Two thyristor chips lie side by side in a gel-filled module. This conductor joins the cathode of chip B to the anode of chip A. Datum: midway between the chips, z 0 on the copper foils.

- Chip B is 18 mm square at x −11, between z 0.5 and 0.9. The contact on it is 14.5 mm square with its top at z 1.4; the corner at −x, +y is cut 6 mm for a gate wire, which must stay clear.
- B's foil ends at x −1.5. It and the chip's edge are at line voltage to this part: keep 0.9 mm.
- A's foil runs from x 1.5 to 29.5, 24 mm wide. Chip A is centred at x 11 on a 16 mm square contact, and its 256 W must reach the foil.
- A terminal stands on A's foil from x 20.6.
- 251 A rms; 50,000 a year.

Chip A needs the same foil that the conductor must reach, so the conductor ends in a pad under the chip. The pad is 17.4 × 19 mm: it carries the whole 16 mm contact, spreads the heat, and stops 0.9 mm short of the terminal.

The part is stamped from 1 mm copper in a progressive die. Its strip is 13 mm wide, so 251 A makes 19 A/mm². That is high for a free bar, but the free span is only about 9 mm, loses about 1 W, and ends on cooled copper.

Between head and pad the strip humps up at 45 degrees. A straight ramp would pass close to chip B's edge; the hump leaves about 1.7 mm there and 2 mm to B's foil.

The head is 13 mm long and lies within B's contact. Its end corners are cut 4.5 mm, and the one by the gate follows the contact's own cut, leaving the wire free. All bends are parallel, with 1 mm inside radius.

The part in CadQuery (millimetres):

```python
"""Bridge. The pad spreads the heat of chip A, and carries the current to the foil on which the terminal stands."""

from math import cos, radians, tan
import cadquery as cq

BEND_R = 1  # inside all bends of strip
FOIL_R = 0.5
CHIP_T = 0.4
CHIP_X = 11
BUFFER_T = 0.5
STACK_H = 2 * BUFFER_T + CHIP_T
BRIDGE_T, BRIDGE_W, HEAD_L, HEAD_CORNER, HUMP_L, HUMP_SLOPE = 1, 13, 13, 4.5, 6, 45
HEAD_X, PAD_L, PAD_W = -4.5, 17.4, 19


def bridge_path():
    """Head, a hump over the edge of chip B, and the pad."""
    rate = tan(radians(HUMP_SLOPE))
    apex = (HUMP_L - STACK_H / rate) / 2
    corners = [(HEAD_X - HEAD_L, STACK_H), (HEAD_X, STACK_H), (HEAD_X + apex, STACK_H + apex * rate),
               (HEAD_X + HUMP_L, 0), (CHIP_X + PAD_L / 2, 0)]
    return [(x, z + BRIDGE_T / 2) for x, z in corners]


def bridge_side(offset):
    """Corners of the strip's face at a signed distance above its centre line."""
    start, foot, apex, toe, end = bridge_path()
    lean = offset * tan(radians(HUMP_SLOPE / 2))
    rise = offset / cos(radians(HUMP_SLOPE))
    return [(start[0], start[1] + offset), (foot[0] - lean, foot[1] + offset), (apex[0], apex[1] + rise),
            (toe[0] + lean, toe[1] + offset), (end[0], end[1] + offset)]


top = bridge_side(BRIDGE_T / 2)
bottom = bridge_side(-BRIDGE_T / 2)
bridge = cq.Workplane("XZ").polyline(top + bottom[::-1]).close().extrude(BRIDGE_W / 2, both=True)

# bends: the hump's foot and toe are hollow on top, its apex is hollow below
inside = [top[1], bottom[2], top[3]]
outside = [bottom[1], top[2], bottom[3]]
for corners, radius in ((inside, BEND_R), (outside, BEND_R + BRIDGE_T)):
    for x, z in corners:
        bridge = bridge.edges(cq.selectors.NearestToPointSelector((x, 0, z))).fillet(radius)

bridge = bridge.edges("|Z").edges("<X").chamfer(HEAD_CORNER)

pad = (
    cq.Workplane("XY")
    .center(CHIP_X, 0)
    .rect(PAD_L, PAD_W)
    .extrude(BRIDGE_T)
    .edges("|Z")
    .fillet(FOIL_R)
)

result = bridge.union(pad)
```
